Front cover of a toy robot's gearbox; it steadies the gears' free ends and carries the circuit board. Datum: spin axis at the floor; (x to the robot's left, height), depth forward.

- Case edge at depth 14.4; 2.3 mm thread-forming screws with 4.4 mm heads at (14, 108), (7.6, 68.6), (-17.6, 122.4), (13.6, 148), with 3.8 mm spigots at the middle two.
- 2 mm axles: (0, 118.3), (-13, 91.8) and (5.1, 87.1) end at 19.5; (-8.8, 106.2) at 23.5.
- Journals: 4.4 mm at (-8.8, 77.3), 2.8 mm at (0, 65.2).
- On the long axle a 25.2 mm wheel reaches 16.5, and its 6.6 mm collar 21.7. A like collar at (5.1, 87.1) reaches 17.4.
- The gear at (0, 118.3) is pushed forward by its teeth. Its end is at 17.2; its 20 mm disc's face, at 11.2, is loaded at the top.
- Board's back at depth 17; a like screw at (0, 165), 2 mm hole at (0, 158).
- Motor: 20 mm wide about x = 0, height 134 to 159, its flat front at 14.35; the cover keeps it in the case.
- Body wall: about 26 deep at the long axle, closing in toward the waist's sides.
- 100,000 a year.

Most gears end behind the case's edge, so the cover is a 1.4 mm ABS plate that rises only where it must. Stepped round hoods cover the large wheel and the collars. The deepest point is 24.6 mm, inside the body's 26, and the plate's edge is bevelled by 25° to clear the waist.

Axles enter 2.15 mm sockets with chamfered mouths, since four axles and two journals must find their holes at once. Two spigot sockets line the cover up with the case. Pads lengthen the journals' holes to 2.1 mm, of which 1.7 mm bears past the chamfer.

The pushed gear runs against a small thrust boss with 0.1 mm of play. A second pad stands 0.2 mm off its disc, behind the loaded teeth, so the disc can't bend out of mesh.

A screw boss, a locating pin and two rests carry the board, which saves a bracket. Everything faces front or back, for a plain two-part mould.

The model, in build123d:

```python
"""Gear cover. x runs to the robot's left, z up from the floor; depth forward is -y."""

import math
from build123d import *

FRONT = -1
GAP = 0.15  # a spigot's play in its socket, on the diameter
GATE_ROOM = 0.5  # over what is left of a mould's gate
DRAFT, PIN_DRAFT = 1.0, 0.7
LEAD = 0.4  # the chamfer that leads an axle, journal or pin into its hole
PILOT = 1.8
CLEAR = 2.6
BOSS_D = 5
SPIGOT = 0.9  # how far a boss enters its mate
TEETH = {"motor": (10, 36), "clutch": (11, 49), "third": (15, 45), "crank": (10, 30), "lift": (17, 51), "cam": (9, 24), "spin": (10, 20)}
MODULE = {stage: 0.75 if stage in ("crank", "cam", "spin") else 0.5 for stage in TEETH}  # the coarse teeth bear what the clutches let through
SHIFT = 0.3
PINION = 0
WHEEL = 1
CROWN_TOOTH = {"motor": (1.1, (8.8, 0.55, 0.37, 0.22), (10, 0.7, 0.47, 0.15)),
               "spin": (1.54, (7.2, 0.78, 0.49, 0.34), (8.1, 1, 0.7, 0.3), (9.1, 1.17, 0.75, 0.17))}
CASE_T = 1.4
GEAR_LID_Y = -14.4
CLUTCH_LID_Y = (-17.7, -22)
AXLE_D = 2
AXLE_Y = -3.5
CRANK_NOSE = 4.4
SPIN_JOURNAL = 2.8
RUNNING = 0.15
PAD_H = 0.7
SPIN_PINION_Z, CRANK_ANGLE, THIRD_ANGLE, LIFT_ANGLE, CLUTCH_ANGLE = 65.2, 126, 106, 35, 74
MOTOR_Y = -6.85
GEAR_ROOM = ((-7, 57.4, 3), (10.5, 57.4, 3), (12.5, 70.5, 6), (21, 79, 8), (21, 113, 6), (13.2, 124, 4), (11.5, 130, 2), (11.5, 169, 2.5),
             (-11.5, 169, 2.5), (-11.5, 130, 2), (-21.5, 125.5, 4), (-26.1, 112, 12), (-26.4, 89, 14), (-20.4, 68, 12))
GEAR_LID_SCREWS = ((14, 108), (7.6, 68.6), (-17.6, 122.4), (13.6, 148))
LID_SPIGOT = 3.8
BOARD_AT = (0, 165)
BOARD_Y = -17
BOARD_PIN = (0, 158)


def tan(degrees):
    return math.tan(math.radians(degrees))


def polar(centre, radius, degrees):
    return centre[0] + radius * math.cos(math.radians(degrees)), centre[1] + radius * math.sin(math.radians(degrees))


def at(spot, y):
    return Vector(spot[0], y, spot[1])


def pair(*spots):
    """Spots on the robot's left, and their twins on its right."""
    return [(side * s[0], *s[1:]) for s in spots for side in (1, -1)]


def path(outline, grow=0.0):
    """Lines (two points) and arcs (three) round an outline of corners (x, z, radius), grown outward."""
    points = [Vector(*p[:2]) for p in outline]
    hand = math.copysign(1, sum(a.cross(b).Z for a, b in zip(points, points[1:] + points[:1])))
    corners = []
    for k, p in enumerate(points):
        u, v = (p - points[k - 1]).normalized(), (points[(k + 1) % len(points)] - p).normalized()
        turn = math.atan2(u.cross(v).Z, u.dot(v))
        out = Vector(u.Y + v.Y, -u.X - v.X).normalized() * hand
        p, r = p + out * (grow / math.cos(turn / 2)), outline[k][2] if len(outline[k]) > 2 else 0
        if r:
            r = max(r + grow * math.copysign(1, turn * hand), 0.15)
            leg = r * math.tan(abs(turn) / 2)
            corners.append([p - u * leg, p + (v - u).normalized() * (r / math.cos(turn / 2) - r), p + v * leg])
        else:
            corners.append([p])
    runs = []
    for corner, following in zip(corners, corners[1:] + corners[:1]):
        runs += [corner] * (len(corner) > 1) + [[corner[-1], following[0]]]
    return [[(p.X, p.Y) for p in run] for run in runs]


def contour(outline, y, grow=0.0):
    return Wire([(Edge.make_line if len(run) == 2 else Edge.make_three_point_arc)(*(at(p, y) for p in run)) for run in path(outline, grow)])


def prism(outline, y0, y1, grow=0.0, draft=DRAFT):
    """An outline in the x-z plane drawn out from y0 to y1; it narrows on the way by the draft."""
    if not draft:
        return Solid.extrude(Face(contour(outline, y0, grow)), (0, y1 - y0, 0))
    return Solid.make_loft([contour(outline, y0, grow), contour(outline, y1, grow - abs(y1 - y0) * tan(draft))], ruled=True)


def post(spot, d, y0, y1, draft=PIN_DRAFT):
    """A round post or core pin along y, d across at y0; it narrows toward y1 by the draft."""
    base, length = Plane(at(spot, y0), x_dir=(0.6, 0, 0.8), z_dir=(0, y1 - y0, 0)), abs(y1 - y0)
    return Solid.make_cone(d / 2, d / 2 - length * tan(draft), length, base) if draft else Solid.make_cylinder(d / 2, length, base)


def nosed(spot, d, y0, y1, draft=PIN_DRAFT, lead=LEAD):
    """A post whose tip at y1 is chamfered."""
    shank = post(spot, d, y0, y1, draft)
    return shank.chamfer(lead, None, [min(shank.edges().filter_by(GeomType.CIRCLE), key=lambda rim: abs(rim.arc_center.Y - y1))])


def funnel(spot, d, y, way, lead=LEAD):
    """The cutter for the chamfer at the mouth y of a hole, d across, that runs on toward way."""
    return post(spot, d + 2 * lead, y, y + way * (lead + 0.1), 45)


def block(x0, x1, y0, y1, z0, z1):
    return Solid.make_box(abs(x1 - x0), abs(y1 - y0), abs(z1 - z0), Plane((min(x0, x1), min(y0, y1), min(z0, z1))))


def pilot(spot, y0, y1, d=PILOT):
    """The cored hole of a thread-forming screw, from its mouth at y0."""
    return post(spot, d + 0.1, y0, y1, 0.6)


def centres(stage):
    return MODULE[stage] * sum(TEETH[stage]) / 2


def gear_r(stage, member, modules):
    """A gear's radius so many modules out from its shifted pitch circle."""
    return MODULE[stage] * (TEETH[stage][member] / 2 + (SHIFT, -SHIFT)[member] + modules)


SPIN_PINION = (0, SPIN_PINION_Z)
CRANK = polar(SPIN_PINION, centres("crank"), CRANK_ANGLE)
THIRD = polar(CRANK, centres("crank"), THIRD_ANGLE)
CLUTCH = polar(THIRD, centres("third"), CLUTCH_ANGLE)
FIRST = (0, CLUTCH[1] + math.sqrt(centres("clutch") ** 2 - CLUTCH[0] ** 2))
LIFT_GEAR = polar(CRANK, centres("lift"), LIFT_ANGLE)
CAM = (0, LIFT_GEAR[1] + math.sqrt(centres("cam") ** 2 - LIFT_GEAR[0] ** 2))
AXLES = ((FIRST, 16), (CLUTCH, 20), (THIRD, 16), (LIFT_GEAR, 16))  # with their lengths


def crown_root(stage):
    """From a pinion's axis to the roots of the crown wheel that it drives."""
    return gear_r(stage, PINION, 1.2)


def crown_r(stage):
    return CROWN_TOOTH[stage][-1][0] + 0.1


THRUST_PLAY = 0.1
LID_TOP = GEAR_LID_Y - CASE_T
LID_PAD = LID_TOP - PAD_H
FIRST_DISC = (MOTOR_Y - crown_root("motor"), MOTOR_Y - crown_root("motor") - 1.1)
FIRST_END = CLUTCH_LID_Y[0] + GATE_ROOM


def clutch_hood(depth):
    """The raised parts of the gear cover over the clutches and the first pinion, depth under its outside."""
    low, high = CLUTCH_LID_Y
    r = gear_r("clutch", WHEEL, 0.95) + 0.45 + CASE_T - depth
    start = GEAR_LID_Y + (depth > 0)
    return [post(CLUTCH, 2 * r, start, low - CASE_T + depth), *(post(s, 2 * (4.2 + CASE_T - depth), start, low - CASE_T + depth)
            for s in (FIRST, LIFT_GEAR)), post(CLUTCH, 2 * (4 + CASE_T - depth), low + 0.5, high - CASE_T + depth)]


def lid_socket(spot, y, way):
    """The cutters for a spigot's socket in a cover whose inner face is y."""
    return [post(spot, LID_SPIGOT + GAP, y, y + way * (SPIGOT + 0.05), 0), funnel(spot, LID_SPIGOT + GAP, y, way, 0.3)]


AXLE_MOUTHS = (FIRST_END - THRUST_PLAY, CLUTCH_LID_Y[1], GEAR_LID_Y, CLUTCH_LID_Y[0])  # where each axle enters the gear cover
LID_JOURNALS = ((CRANK, CRANK_NOSE), (SPIN_PINION, SPIN_JOURNAL))
LID_SCREW_PAD = 0.4  # under the head of every screw that holds the cover

with BuildPart() as cover:
    add([prism(GEAR_ROOM, GEAR_LID_Y, LID_TOP, draft=25), *clutch_hood(0)])  # the bevel clears the waist
    add(block(19, GEAR_ROOM[3][0], GEAR_LID_Y, LID_TOP, CAM[1] - 2.5, CAM[1] + 2.5))  # a square land for the gate
    add([post(s, BOSS_D + 1, GEAR_LID_Y, LID_TOP - LID_SCREW_PAD, 0) for s in GEAR_LID_SCREWS]
        + [post(s, 4.8, mouth, AXLE_Y - length - 1.1) for (s, length), mouth in zip(AXLES, AXLE_MOUTHS)]
        + [post(s, d + 3, LID_TOP, LID_PAD, 0) for s, d in LID_JOURNALS])
    add(clutch_hood(CASE_T), mode=Mode.SUBTRACT)
    # the first gear's thrust boss, and a pad behind its rim where the motor's pinion meshes
    add([post(FIRST, 4.4, CLUTCH_LID_Y[0], AXLE_MOUTHS[0], 0),
         post((0, FIRST[1] + crown_r("motor") - 1.2), 2.4, GEAR_LID_Y, FIRST_DISC[1] - THRUST_PLAY - 0.1)])
    # the main board's boss, pin and two rests
    add([post(BOARD_AT, BOSS_D, BOARD_Y, -9.4), post(BOARD_PIN, 4, LID_TOP + 0.5, BOARD_Y, 0), nosed(BOARD_PIN, 1.9, LID_TOP, BOARD_Y - 2.2, 0)])
    add([post(s, 2.4, LID_TOP + 0.5, BOARD_Y, 0) for s in pair((9.5, BOARD_AT[1] + 1))])
    for (s, length), mouth in zip(AXLES, AXLE_MOUTHS):
        add([post(s, AXLE_D + 0.15, mouth, AXLE_Y - length - 0.2, 0), funnel(s, AXLE_D + 0.15, mouth, FRONT)], mode=Mode.SUBTRACT)
    for s, d in LID_JOURNALS:
        add([post(s, d + RUNNING, GEAR_LID_Y, LID_PAD, 0), funnel(s, d + RUNNING, GEAR_LID_Y, FRONT)], mode=Mode.SUBTRACT)
    add([post(s, CLEAR, -13, -17, 0) for s in GEAR_LID_SCREWS] + [pilot(BOARD_AT, BOARD_Y, -9)], mode=Mode.SUBTRACT)
    for s in GEAR_LID_SCREWS[1:3]:
        add(lid_socket(s, GEAR_LID_Y, FRONT), mode=Mode.SUBTRACT)

result = cover.part
```
